The force of a pump's latch spring is set by turning this screw by hand, three turns either way, and it keeps its setting while the latch is opened. Counting outwards from the end of the rod that holds it, the rod has a socket 3.6 mm wide and 4 mm deep and behind it 6.5 mm of M3 thread; a collar with a 3.5 mm bore slides on the screw, and a spring 6 mm outside and 4.6 mm inside stands from 4.1 mm, on the collar, to 14.6 mm. The collar needs 1.8 mm of outward travel at every setting, and the spring must not be pressed shorter than 6.5 mm; a hand may push the outer end sideways with 50 N, ethanol is wiped over it, and the year's need is 1,000.

Each length on this screw does a job. The head, 6.4 mm across and 4.3 mm long, holds the spring and is what the fingers turn. Under it a 4.2 mm shank fills the spring and stops the collar at 6.8 mm of spring length, before the coils close.

The guide is 3.46 mm across, 0.04 mm under the collar's bore, and ends 17.1 mm below the head. It sits 2.5 mm deep in the socket, so three turns in, 1.5 mm, it lands on the floor. The collar then still has 3.7 - 1.5 = 2.2 mm of travel.

Below it come a 2.3 mm relief and 4.5 mm of M3 thread. The relief is the weak section: 50 N on the head, 20.3 mm away, gives 1,010 N mm, or 850 MPa if the socket gives no support. That calls for 17-4PH, at about 1,000 MPa of yield. It is turned from bar with light cuts, since the screw is long and thin.

The part in build123d (millimetres):

```python
"""Adjusting screw. The shank centres the spring and stops the collar, which still has the travel it needs at the tightest setting.

z = 0 is the head's underside, 14.6 outside the rod's end at the middle setting, and z points outwards.
COLLAR_AT and KNOB_AT count from the latch's pivot, 15.9 inside the rod's end.
"""

from build123d import *

PLAY = 0.04  # of running fits, off the shaft
M3 = 3
BREAK = 0.3
SOCKET_L = 4
RELIEF_D, RELIEF_L = 2.3, 1
COLLAR_AT = 15.3
COLLAR_L = 6.2
SHROUD_L = 1.8
CUP_L = 1.5
COLLAR_FREE, COLLAR_PULL = 1.2, 3.7  # travel to the rod's end and to the screw's shank; opening the latch takes 1.8
KNOB_AT, KNOB_D, KNOB_L = 30.5, 6.4, 4.3
SHANK_D = 4.2
GUIDE_D, SCREW_THREAD_L, TIGHTEN = 3.5, 5.5, 1.5  # the collar slides on the screw's plain, greased guide
ROD_END = COLLAR_AT + SHROUD_L - COLLAR_FREE
SPRING_AT = COLLAR_AT + COLLAR_L - CUP_L
SPRING_L = KNOB_AT - SPRING_AT
SHANK_L = SPRING_L - COLLAR_PULL
GUIDE_L = KNOB_AT - ROD_END + SOCKET_L - TIGHTEN
SCREW_L = GUIDE_L + SCREW_THREAD_L
UP = (Align.CENTER, Align.CENTER, Align.MIN)
DOWN = (Align.CENTER, Align.CENTER, Align.MAX)


def rims(part, z):
    """The circles of a turned piece at height z, smallest first."""
    return part.edges().filter_by(GeomType.CIRCLE).filter_by_position(Axis.Z, z - 0.01, z + 0.01).sort_by(SortBy.RADIUS)


with BuildPart() as p:
    Cylinder(KNOB_D / 2, KNOB_L, align=UP)
    chamfer(p.edges().filter_by(GeomType.CIRCLE), BREAK)
    Cylinder(SHANK_D / 2, SHANK_L, align=DOWN)
    Cylinder((GUIDE_D - PLAY) / 2, GUIDE_L, align=DOWN)
    Cylinder(RELIEF_D / 2, GUIDE_L + RELIEF_L, align=DOWN)
    with Locations((0, 0, -SCREW_L)):
        Cylinder(M3 / 2, SCREW_THREAD_L - RELIEF_L, align=UP)
    chamfer(rims(p, -SCREW_L), BREAK)

result = p.part
```
